- Joins a drone's propeller and motor bell to two bearings.
- Datum: the upper bearing's top face; up is positive.
- Bearings, 15 mm bore: 0 to -9 mm and -22 to -31 mm, with a spacer between. A retainer under the lower inner ring is held by an M6 screw on the axis, which reaches up to -22 mm.
- Standing post: its top is at +2 mm, with a 29 mm hole.
- Bell cap: 14 mm bore, from +8 to +13 mm; a 42 mm recess under it is free.
- Propeller hub: 12 mm bore, from +13 to +19 mm. Four M4 screws on a 31 mm circle pass down through hub and cap, and end at +3 mm.
- Thrust 265 N up, torque up to 11 N m, 4,100 rpm.
- Damp air. 360 a year.

Bearing seat, cap seat and propeller pilot must run true to each other, so this is one turned piece, in 303 stainless because it gets wet.

The 15 mm journal ends in a 19 mm shoulder on the upper inner ring. The shoulder is 3 mm high, which lifts the flange 1 mm clear of the post. At the bottom the journal stops 0.3 mm short of the lower ring's face. The retainer therefore clamps the bearings and not the shaft. The M6 thread is 11 mm deep.

The flange, 39 × 5 mm, is tapped for the four M4 screws, which clamp hub, cap and flange together. Torque passes there: 11 / (4 × 0.0155) = 177 N a screw. The M6 screw below sees thrust only.

Above the flange, a 14.04 mm seat presses into the cap, and an 11.96 mm pilot centres the hub.

CAD program (CadQuery, mm):

```python
"""Motor shaft. z points up; the brief's datum, the upper bearing's top face, lies at z = 96 (LIP_Z)."""

from math import cos, radians, sin
import cadquery as cq

BEARING_BORE = 15
BEARING_W = 9
BEARING_Z = (65, 87)
LIP_Z = BEARING_Z[1] + BEARING_W
CAP_Z = 109
FLANGE_Z = 104
FLANGE_D = 39
FLANGE_T = 5
CAP_SEAT_D, PILOT_D, PROP_CIRCLE = 14, 12, 31
PROP_SCREWS = [(PROP_CIRCLE / 2 * cos(radians(a)), PROP_CIRCLE / 2 * sin(radians(a))) for a in (45, 135, 225, 315)]
PITCH = {3: 0.5, 4: 0.7, 5: 0.8, 6: 1, 10: 1.5}


def core_depth(d, depth):
    """A blind thread's core is drilled on, for the tap's lead."""
    return depth + 2 * PITCH[d]


JOURNAL_R, SHAFT_FOOT, PILOT_TOP = BEARING_BORE / 2, BEARING_Z[0] + 0.3, CAP_Z + 4
CAP_SEAT_R = (CAP_SEAT_D + 0.04) / 2         # pressed into the cap
SHAFT_PROFILE = [(0, SHAFT_FOOT), (JOURNAL_R - 0.5, SHAFT_FOOT), (JOURNAL_R, SHAFT_FOOT + 0.5), (JOURNAL_R, LIP_Z), (9.5, LIP_Z), (9.5, FLANGE_Z - FLANGE_T),
                 (FLANGE_D / 2, FLANGE_Z - FLANGE_T), (FLANGE_D / 2, FLANGE_Z), (CAP_SEAT_R, FLANGE_Z), (CAP_SEAT_R, CAP_Z - 1), (CAP_SEAT_R - 0.3, CAP_Z - 0.4),
                 (PILOT_D / 2 - 0.02, CAP_Z - 0.4), (PILOT_D / 2 - 0.02, PILOT_TOP - 0.5), (PILOT_D / 2 - 0.5, PILOT_TOP), (0, PILOT_TOP)]
SHAFT_END_D, SHAFT_END_DEPTH = 6, 11
PROP_SCREW_D = 4

shaft = cq.Workplane("XZ").polyline(SHAFT_PROFILE).close().revolve(360, (0, 0), (0, 1))

foot = cq.Workplane("XY", origin=(0, 0, SHAFT_FOOT))
end_thread = foot.circle(SHAFT_END_D / 2).extrude(SHAFT_END_DEPTH)
end_core = foot.circle((SHAFT_END_D - PITCH[SHAFT_END_D]) / 2).extrude(core_depth(SHAFT_END_D, SHAFT_END_DEPTH))

prop_holes = (
    cq.Workplane("XY", origin=(0, 0, FLANGE_Z))
    .pushPoints(PROP_SCREWS)
    .circle(PROP_SCREW_D / 2)
    .extrude(-FLANGE_T)
)

result = shaft.cut(end_thread).cut(end_core).cut(prop_holes)
```
